- Keeps the filler cap of a drone's spray tank from being lost in the field.
- Datum: centre of the cap's top face, z up.
- A boss, 11 mm across and 4 mm high, stands at the datum. A vent with a 22 mm flange closes over it after the tether is on.
- The cap is turned by hand about three times and rises 16 mm before it is free. The tether must stay on throughout, and must not turn with the cap.
- The cap's edge is at radius 59.5 mm, bevelled by about 4 mm at the top.
- The fixed end is a 2.9 mm screw, pointing inward, at z = -29.1. It bears on a face at radius 63 mm.
- Pesticide, sun, gloved hands.
- 3,000 are needed a year.

The cap has to turn and climb while one end of the tether stays put. So one end is an eye that turns freely, and the strap between must stretch. From boss to screw it is about 90 mm long, so a 16 mm rise stretches it by up to a fifth. EPDM does that easily and stands sun and spray; a stiff plastic strap would hold the cap down.

It is cut from 2 mm sheet with a steel-rule die, the cheapest tool for a flat outline, and stays flat until it is fitted. Cured rubber would spring back from a form, and the strap bends easily by hand as its end is screwed down; the program draws it as fitted.

The eye is 28 mm across with a 12 mm hole, so it has 0.5 mm of play all round the boss. At 2 mm thick it lies loosely in the 4 mm under the vent's flange, which is too wide for the hole to slip over.

The strap is 12 mm wide. It bends down with an inside radius of 8 mm, which carries it round the cap's bevelled edge, and ends in a rounded tab with a 3.2 mm hole for the screw.

CAD program (CadQuery, mm):

```python
"""Tether. Its eye lies on z = 0, round the vent."""

import cadquery as cq

NECK_TOP = 34
NECK_BASE_TOP = 3
CAP_H = 20
CAP_WALL = 3
FILLER_FITTED = 2.1
CAP_Z = NECK_TOP + FILLER_FITTED + CAP_WALL - CAP_H
COLLAR_BOSS_R = 63
COLLAR_SCREW_Z = 7
TETHER_T, TETHER_W, TETHER_EYE_D, TETHER_BEND_R = 2, 12, 28, 8
VENT_BOSS_D = 11
TETHER_DROP = CAP_Z + CAP_H - NECK_BASE_TOP - COLLAR_SCREW_Z  # from the cap's top to the collar's screw

flat = COLLAR_BOSS_R - TETHER_BEND_R
strap = (
    cq.Workplane("XZ")
    .lineTo(flat, 0)
    .tangentArcPoint((COLLAR_BOSS_R, -TETHER_BEND_R), relative=False)
    .vLineTo(-TETHER_DROP)
    .hLine(TETHER_T)
    .vLineTo(-TETHER_BEND_R)
    .tangentArcPoint((flat, TETHER_T), relative=False)
    .hLineTo(0)
    .close()
    .extrude(TETHER_W / 2, both=True)
)
eye = cq.Workplane("XY")
screw = cq.Workplane("YZ", origin=(COLLAR_BOSS_R, 0, -TETHER_DROP))

tether = (
    strap
    .union(eye.circle(TETHER_EYE_D / 2).extrude(TETHER_T))
    .union(screw.circle(TETHER_W / 2).extrude(TETHER_T))
    .cut(eye.circle(VENT_BOSS_D / 2 + 0.5).extrude(TETHER_T))
    .cut(screw.circle(1.6).extrude(TETHER_T))
)

result = tether
```
